Design the upright end of a ventilated resistor box: 22 kg on two such ends, 3 g in transport, indoors. We need 1,200 a year, one design for both ends.

Heights are from the floor, sideways sizes from the centreline, depths inward from the outer face.
- Floor: 3/8 in bolts at ±171.5, 31 deep, tightened by a socket from above.
- Two rails: M6 carriage bolts at ±176.5, heights 74.3 and 99.7. Their ends reach 16 deep.
- Side covers: lie at ±227; M5 screws 17 deep, heights 23 and 151, into nuts welded inside this panel.
- Lid: meets the top at 174; one M12 bolt on the centreline, 18.5 deep.
- Floor screen: M5 studs at ±100, and an earth stud at 55 to one side, all 31 deep.
- Plates: 3 mm rivets at ±40, height 87.
- An M5 case-earth screw, also into a nut welded inside.
- 1/2 in trade conduit, closed until used.

Neighbours bolt to this panel on every side, so it is a tray: a 454 x 174 mm face with flanges on all four edges. Half the unit at 3 g is about 325 N, which 2 mm DC01 carries easily as a folded tray. At 1,200 a year it is turret-punched and folded, without a die of its own, then powder coated. The nuts are welded on before the coat, which is masked under every screw head, washer and rail end: paint there would insulate the case from its earth.

The foot flange is 50 mm deep, to hold the floor bolts and studs at 31 mm. The top flange is only 16 mm, which leaves a socket 15 mm from the bolt's axis to its edge. In the middle it widens to 38 mm over a 70 mm length, to seat the lid bolt. The side flanges are 28 mm.

Square 7 mm holes stop the carriage bolts turning. Four 22.2 mm knockouts are sheared through except for one 4 mm tab each, so they stay shut until knocked out. The M5 earth hole is repeated in four places, and there is a second pair of rivet holes 98 mm apart.

CAD program (CadQuery, mm):

```python
"""End panel. The origin is the middle of the outer face, 87 above the floor; y points up and z into the box."""

import cadquery as cq

LENGTH, PANEL_W, PANEL_H, PANEL_T = 735, 454, 174, 2
MID = PANEL_H / 2
TOP_FLANGE, SIDE_FLANGE, FOOT_FLANGE = 16, 28, 50  # a socket passes the top flange to every floor bolt and nut
PAD_W, PAD_REACH = 70, 38  # the top flange under the lid bolt
KNOCKOUT_D, KNOCKOUT_RISE, KNOCKOUT_GRID = 22.2, 1.6, (381, 102)  # for 1/2 in trade conduit
KNOCKOUT_CUT, KNOCKOUT_TAB = 0.1, 4
M5_HOLE, EARTH_GRID = 5.5, (300, 130)  # one of the four holes takes the earth screw
MOUNT_D, MOUNT_GRID = 11.1, (673, 343)  # 3/8 in floor bolts on 26.5 x 13.5 in
MOUNT_IN = (LENGTH - MOUNT_GRID[0]) / 2
LID_BOLT_IN, LID_BOLT_HOLE = 18.5, 14
SCREW_IN = 17
SCREW_SPAN = 128
STUD_SPAN = 200
EARTH_Y = -55
RIVET_HOLE, RIVET_SPAN, SPARE_SPAN = 3.2, 80, 98
BOLT_GRID, BOLT_SQUARE = (353, 25.4), 7  # for DIN 603 M6 carriage bolts
STUD_D = 5


def channel(plane, width, legs, length, t):
    """Sheet on z = 0 with two edges folded up; its section lies in the plane."""
    r = 2 * t
    return (
        cq.Workplane(plane)
        .moveTo(-width / 2, legs[0])
        .lineTo(-width / 2, r)
        .tangentArcPoint((r, -r))
        .lineTo(width / 2 - r, 0)
        .tangentArcPoint((r, r))
        .lineTo(width / 2, legs[1])
        .lineTo(width / 2 - t, legs[1])
        .lineTo(width / 2 - t, r)
        .tangentArcPoint((-t, -t))
        .lineTo(-width / 2 + r, t)
        .tangentArcPoint((-t, t))
        .lineTo(-width / 2 + t, legs[0])
        .close()
        .extrude(length / 2, both=True)
    )


def knockout():
    """A slug that is sheared through and pushed outward, and hangs on one tab at its foot."""
    base = cq.Workplane("XY", origin=(0, 0, -KNOCKOUT_RISE))
    tab = base.center(0, -KNOCKOUT_D / 2).rect(KNOCKOUT_TAB, KNOCKOUT_D).extrude(PANEL_T)  # a square step for its bend
    disc = cq.Workplane("XY", origin=(0, 0, -KNOCKOUT_RISE)).circle(KNOCKOUT_D / 2).extrude(PANEL_T)
    slug = cq.Workplane("XY", origin=(0, 0, -KNOCKOUT_RISE)).circle(KNOCKOUT_D / 2 - KNOCKOUT_CUT).extrude(PANEL_T)
    return slug.union(disc.intersect(tab))


panel = (
    channel("XZ", PANEL_W, (SIDE_FLANGE, SIDE_FLANGE), PANEL_H - 4 * PANEL_T, PANEL_T)
    .union(channel("YZ", PANEL_H, (FOOT_FLANGE, TOP_FLANGE), PANEL_W - 4 * PANEL_T, PANEL_T))
    .union(
        cq.Workplane("XY", origin=(0, MID - PANEL_T / 2, TOP_FLANGE))
        .box(PAD_W, PANEL_T, PAD_REACH - TOP_FLANGE, centered=(True, True, False))
    )
)
panel = (
    panel
    .cut(cq.Workplane("XY").rarray(*KNOCKOUT_GRID, 2, 2).circle(KNOCKOUT_D / 2).extrude(PANEL_T))
    .cut(cq.Workplane("XY").rarray(*BOLT_GRID, 2, 2).rect(BOLT_SQUARE, BOLT_SQUARE).extrude(PANEL_T))
    .cut(cq.Workplane("XY").rarray(*EARTH_GRID, 2, 2).circle(M5_HOLE / 2).extrude(PANEL_T))
)
for span in (RIVET_SPAN, SPARE_SPAN):
    panel = panel.cut(
        cq.Workplane("XY").pushPoints([(-span / 2, 0), (span / 2, 0)]).circle(RIVET_HOLE / 2).extrude(PANEL_T)
    )
slug = knockout().val()
panel = panel.union(cq.Workplane("XY").rarray(*KNOCKOUT_GRID, 2, 2).eachpoint(lambda loc: slug.moved(loc)))

# top flange
panel = panel.cut(
    cq.Workplane("XZ", origin=(0, MID, 0)).moveTo(0, LID_BOLT_IN).circle(LID_BOLT_HOLE / 2).extrude(PANEL_T)
)

# foot flange
panel = panel.cut(
    cq.Workplane("XZ", origin=(0, -MID, MOUNT_IN))
    .pushPoints([(-MOUNT_GRID[1] / 2, 0), (MOUNT_GRID[1] / 2, 0)])
    .circle(MOUNT_D / 2)
    .extrude(-PANEL_T)
).cut(
    cq.Workplane("XZ", origin=(0, -MID, MOUNT_IN))
    .pushPoints([(STUD_SPAN / 2, 0), (-STUD_SPAN / 2, 0), (-EARTH_Y, 0)])
    .circle(STUD_D / 2)
    .extrude(-PANEL_T)
)

# side flanges
panel = panel.cut(
    cq.Workplane("YZ")
    .pushPoints([(-SCREW_SPAN / 2, SCREW_IN), (SCREW_SPAN / 2, SCREW_IN)])
    .circle(M5_HOLE / 2)
    .extrude(PANEL_W / 2, both=True)
)

result = panel
```
